I need the case at the top of an electric gripper. It hangs the gripper on the robot and covers motor and electronics. z = 0 is the robot's flange face, positive toward the fingertips.

Above: a fixed adapter ring, 60.96 mm outside, 28 mm bore, z = 0 to 7, with radial M3 threads at z = 3.8 and 15°, 195° and 285°. Through its bore must pass a 12 mm contact plug, seated at z = -4.2 on its 8 mm stub. The flange rim is 72 mm. In its middle is a recess, 31.5 mm wide and 6.2 mm deep, into which the adapter's spigot reaches 2.8 mm, with the same 28 mm bore.

Inside: a 20 mm motor from z = 1 to 27 with leads beside it, and a 50 mm ring-shaped board at z = 23, plugs upward. Below: a lid with a 51.96 mm spigot, 2 mm long, seats at z = 27 with four M2.5 screws on a 58 mm circle.

At 165° a block 24 mm wide sits 32 mm from the axis, held by an M8 × 1 barrel at z = 13; a lead in a 4 mm bush enters at z = 20.5. Gripper and part weigh 3 kg, with fingertips at z = 109. 300 a year.

Nearly everything here is round about one axis, so I turn it from 6061 bar and mill only the rest.

The motor is too long for the room below the adapter, so a tower goes up through the adapter's bore. It is 27.5 mm outside, 0.25 mm clear all round, and 25 mm inside, which leaves 2.5 mm beside the motor for leads. Its roof carries the contact plug.

A ring-shaped recess, 61 mm by 7.3 mm, is cut round the tower and takes the adapter. This fit carries the gripper: held level, 3 × 9.81 × 0.105 = 3.1 N m. Three sunk M3 screws keep it on and stop it from turning. A 1.5 mm floor parts the recess from the 52 mm board room.

The outside runs from 72 mm at the flange to 68 mm, which leaves an 8 mm rim for the M2.5 threads. A milled flat with an M8 × 1 thread and a 4 mm hole takes the side block. Beside it is a round 11 mm spot face, which runs out into the flat, so that 7.5 mm of its width is left. No part sits on it.

CAD program (FreeCAD, mm):

```python
"""Tool housing. Here the robot's flange face is at z = 76, not 0; z grows toward the fingertips."""

import FreeCAD as App
import Part
from FreeCAD import Vector

LEAD_IN = 0.5
STEM_D = 72
FLANGE_Z = 76
ADAPTER_D = 61
ADAPTER_END = 83
CASE_D, CASE_BORE, CASE_FLOOR, CASE_END = 68, 52, 84.8, 103
BLOCK_ANGLE, BLOCK_FROM, BLOCK_TO, BLOCK_W, BUTTON_Z, LEAD_Z = 165, 32, 46, 24, 89, 96.5
PITCH = {2: 0.4, 2.5: 0.45, 3: 0.5, 4: 0.7, 5: 0.8, 6: 1, 8: 1.25, 10: 1.5}
Z_AXIS = Vector(0, 0, 1)


def circle_of(pcd, count, z=0):
    """Places on a bolt circle."""
    return [App.Placement(Vector(), App.Rotation(Z_AXIS, k * 360 / count))
            * App.Placement(Vector(pcd / 2, 0, z), App.Rotation()) for k in range(count)]


def radial(d, z, angles):
    """Places on a cylinder, facing outward."""
    return [App.Placement(Vector(), App.Rotation(Z_AXIS, a))
            * App.Placement(Vector(d / 2, 0, z), App.Rotation(Vector(0, 1, 0), 90)) for a in angles]


def clearance(thread):
    return {2: 2.4, 2.5: 2.9, 3: 3.4, 4: 4.5, 5: 5.5, 6: 6.6, 8: 9, 10: 11}[thread]


def corners(profile):
    """Points in the XZ plane of a turned outline that is given as (diameter, z) or (diameter, z, chamfer)."""
    points, out = [Vector(p[0] / 2, 0, p[1]) for p in profile], []
    for k, (p, given) in enumerate(zip(points, profile)):
        beside = (points[k - 1], points[(k + 1) % len(points)])
        out += [p + (q - p).normalize() * given[2] for q in beside] if len(given) > 2 else [p]
    return out


def half_section(profile):
    points = corners(profile)
    return Part.Face(Part.makePolygon(points + [points[0]]))


def turned(profile):
    return half_section(profile).revolve(Vector(), Z_AXIS, 360)


def block(x, y, z):
    return Part.makeBox(x[1] - x[0], y[1] - y[0], z[1] - z[0], Vector(x[0], y[0], z[0]))


def groove(d, low, high, outer):
    return turned([(d, low), (outer, low), (outer, high), (d, high)])


def drill(piece, *sets):
    """Cuts sets of holes in the piece."""
    for kind, d, depth, places in sets:
        wall = [(d, 0.5), (d, -depth)]
        if kind == "tap":
            wall += [(d - PITCH[d], -depth), (d - PITCH[d], -depth - 2 * PITCH[d])]
        elif kind == "sink":
            wall = [(2.24 * d + 1, 0.5), (clearance(d), (clearance(d) - 2.24 * d) / 2), (clearance(d), -depth)]
        tool = turned([(0, wall[0][1]), *wall, (0, wall[-1][1])])
        piece = piece.cut([tool.transformed(at.toMatrix()) for at in places]).removeSplitter()
    return piece


CONTACT_STUB = 8
TOWER_D, TOWER_BORE, TOWER_TOP, TOWER_ROOF = 27.5, 25, FLANGE_Z - 4.2, 1.2
CASE_SCREW_Z, CASE_ANGLES = 79.8, (195, 285, 15)
LID_PCD = 58
LEAD_HOLE = 4
CASE_PROFILE = [(CONTACT_STUB, TOWER_TOP), (TOWER_D, TOWER_TOP, LEAD_IN), (TOWER_D, FLANGE_Z), (STEM_D, FLANGE_Z, LEAD_IN), (CASE_D, CASE_END, LEAD_IN),
                (CASE_BORE, CASE_END, 0.3), (CASE_BORE, CASE_FLOOR), (TOWER_BORE, CASE_FLOOR, 0.8), (TOWER_BORE, TOWER_TOP + TOWER_ROOF),
                (CONTACT_STUB, TOWER_TOP + TOWER_ROOF)]
CASE_MOAT = (TOWER_D, FLANGE_Z, ADAPTER_END + 0.3, ADAPTER_D)  # takes the adapter
CASE_SCREWS = ("sink", 3, 5.5, radial(STEM_D - 1.2, CASE_SCREW_Z, CASE_ANGLES))
SPOT_ANGLE, SPOT_R, SPOT_Z = 141, 34.2, 85  # a round spot face that runs out into the side block's flat
CASE_HOLES = [("tap", 2.5, 6, circle_of(LID_PCD, 4, CASE_END)), ("flat", 11, 2, radial(2 * SPOT_R + 4, SPOT_Z, [SPOT_ANGLE])),
              ("tap through", 8, 7, radial(2 * BLOCK_FROM, BUTTON_Z, [BLOCK_ANGLE])),
              ("drill", LEAD_HOLE, 7, radial(2 * BLOCK_FROM, LEAD_Z, [BLOCK_ANGLE]))]

case = turned(CASE_PROFILE)
case = case.cut(groove(*CASE_MOAT)).removeSplitter()
moat_mouth = [e for e in case.Edges if isinstance(e.Curve, Part.Circle)
              and abs(e.Curve.Radius - ADAPTER_D / 2) < 1e-4 and abs(e.CenterOfMass.z - FLANGE_Z) < 1e-4]
case = case.makeChamfer(LEAD_IN, moat_mouth)
side_block = block((BLOCK_FROM, BLOCK_TO), (-BLOCK_W / 2 - 0.1, BLOCK_W / 2 + 0.1), (FLANGE_Z, CASE_END))
case = case.cut(side_block.rotated(Vector(), Z_AXIS, BLOCK_ANGLE)).removeSplitter()
case = drill(case, *CASE_HOLES, CASE_SCREWS)

result = case
Part.show(result)
```
